We need a static seal for the two body joints of a nitrogen flow controller, 6,000 a year. Each joint holds 34.5 bar or vacuum and may leak 1 × 10⁻⁹ mbar·l/s of helium, so rubber is out. Plating and adhesive may not touch the gas.

Sizes are in mm. One steel face is flat, with a 10 bore whose mouth is 12.7 across and 0.3 deep. The opposite face has a recess 20.1 across, 0.64 deep inside a 13.3 circle and 0.94 deep outside it. The 12.7 and 13.3 edges, in cold-drawn steel of 95 HRB, pinch the seal as the steel faces close. The four screws pull with 14.7 kN in total, and 3 kN must remain on the steel faces.

At one joint a plug end, 9.98 across, passes through the seal. At the other, the seal also holds down the rim of an 11.9 screen, which lies 0.12 below the flat face. A fresh seal goes in each time a joint is opened.

Helium passes through rubber, so the seal is soft nickel, laser cut from 0.8 sheet. Annealed to 40 HRB, Nickel 200 yields before the steel edges do.

The sealing ring is 11 inside and 15 outside, centred on the 13 circle where the two edges overlap by 0.3. Closing the joint takes it from 0.8 to 0.64 there, a squeeze of 20%. I estimate 260 N/mm for that: 260 × π × 13 = 10.6 kN. Gas at 34.5 bar takes another 0.5 kN, which leaves about 3.6 kN on the steel. This is to be tested.

The inner half of the ring is driven 0.16 into the bore's mouth. It therefore nips the screen's rim, which lies 0.12 down. The 11 hole clears the plug by 0.5 all round.

Alone, the ring could slide 2.5 sideways in its recess. An outer keeper, 17.4 to 19.8, holds it within 0.15 through three webs 1.2 wide. The keeper lies in the deeper part, so it takes no squeeze.

CAD program (build123d, mm):

```python
"""Block seal, drawn as the closed joint leaves it. It is cut and fitted as a flat ring, 0.8 thick all over.
z = 0 is the flat steel face; +z runs into the recess."""

from build123d import *

BLOCK_RING = (11, 15)
KEEPER = (17.4, 19.8)
SEAL_T = 0.8
SEAL_GAP = 0.64
WEB = 1.2
LAND = 0.3


def ring(inside, outside):
    with BuildSketch() as s:
        Circle(outside / 2)
        Circle(inside / 2, mode=Mode.SUBTRACT)
    return s.sketch


def webbed_rings(inner, outer):
    with BuildSketch() as s:
        add([ring(*inner), ring(*outer)])
        with PolarLocations((inner[1] + outer[0]) / 4, 3, start_angle=90):
            Rectangle((outer[0] - inner[1]) / 2 + WEB / 2, WEB)
    return s.sketch


flat = webbed_rings(BLOCK_RING, KEEPER)
seals = [BLOCK_RING]
places = ((0, 0),)

with BuildPart() as p:
    extrude(flat, SEAL_T)
    for seal in seals:
        for x, y in places:
            extrude(Pos(x, y) * ring(seal[0], sum(seal) / 2 - LAND), SEAL_GAP - SEAL_T)
            extrude(Pos(x, y, SEAL_GAP) * ring(seal[0], sum(seal) / 2 + LAND), SEAL_T, mode=Mode.SUBTRACT)

result = p.part
```
